A robot arm stands on a welded stainless column. This is the plate between them. All positions are from the column's axis.

- Below: a square tube, 82.55 mm with a 6.35 mm wall, and a gusset at the middle of each side that reaches 87 mm out. All are welded to the plate. So is a small cable lug, at 52 and 76 mm off the two centrelines.
- Above: the arm's round foot, 190 mm across. Four M8 screws on a 170 mm circle, at 45° to the column's sides, reach 14 mm below the foot.
- Two 6 mm dowels on a 146 mm circle, on one diagonal, place the arm again after service.
- The arm tilts the joint with up to 460 N m.
- The arm's foot must sit flat, although welding pulls the plate.
- People walk past its corners; wet cleaning.
- 40 a year.

The arm turns all round, so the tilt is worst along a diagonal, where only two screws share it, each 85 mm from the axis: 460,000 / (2 × 85) = 2.7 kN each, which is little for M8. What matters is a flat seat and full threads.

So the plate is 15 mm thick when finished, which takes the 14 mm of screw in its own thread, with no nuts underneath. It is stainless 304, like the column it is welded to.

I cut it by laser from thicker plate and weld it on first. Only then is the top faced and the holes tapped and reamed, in one setting. That removes the welding distortion and keeps the dowels true to the seat.

It is 200 mm square, which carries the 190 mm foot and covers the gussets. The corners are rounded to 62 mm: they still leave about 27 mm of metal outside each screw hole, and nobody catches a hip on them.

The part in build123d (millimetres):

```python
"""Column top. Faced, tapped and reamed after welding."""

import math
from build123d import *

BASE_CIRCLE = 170
BASE_DOWEL = 6
BASE_DOWEL_CIRCLE = 146
COLUMN_TOP = 200
TOP_T = 15


def polar(r, angle):
    return r * math.cos(math.radians(angle)), r * math.sin(math.radians(angle))


def circle_of(d, count, start=None):
    """A bolt circle; it straddles the x axis unless a start angle is given."""
    return [polar(d / 2, (180 / count if start is None else start) + 360 * k / count) for k in range(count)]


def level(z, plane=Plane.XY):
    return plane.offset(z)


def holes(face, points, d, depth):
    with BuildSketch(face) as sketch:
        with Locations(*points):
            Circle(d / 2)
    extrude(sketch.sketch, -depth, mode=Mode.SUBTRACT)


def pad(plane, points, w, h, amount, r=0, mode=Mode.ADD):
    with BuildSketch(plane) as sketch:
        with Locations(*points):
            RectangleRounded(w, h, r) if r else Rectangle(w, h)
    extrude(sketch.sketch, amount, mode=mode)


MIDDLE = [(0, 0)]
BASE_DOWELS = circle_of(BASE_DOWEL_CIRCLE, 2, 45)
t = TOP_T

with BuildPart() as plate:
    pad(Plane.XY, MIDDLE, COLUMN_TOP, COLUMN_TOP, t, 62)
    holes(level(t), circle_of(BASE_CIRCLE, 4), 8, t)
    holes(level(t), BASE_DOWELS, BASE_DOWEL, t)

result = plate.part
```
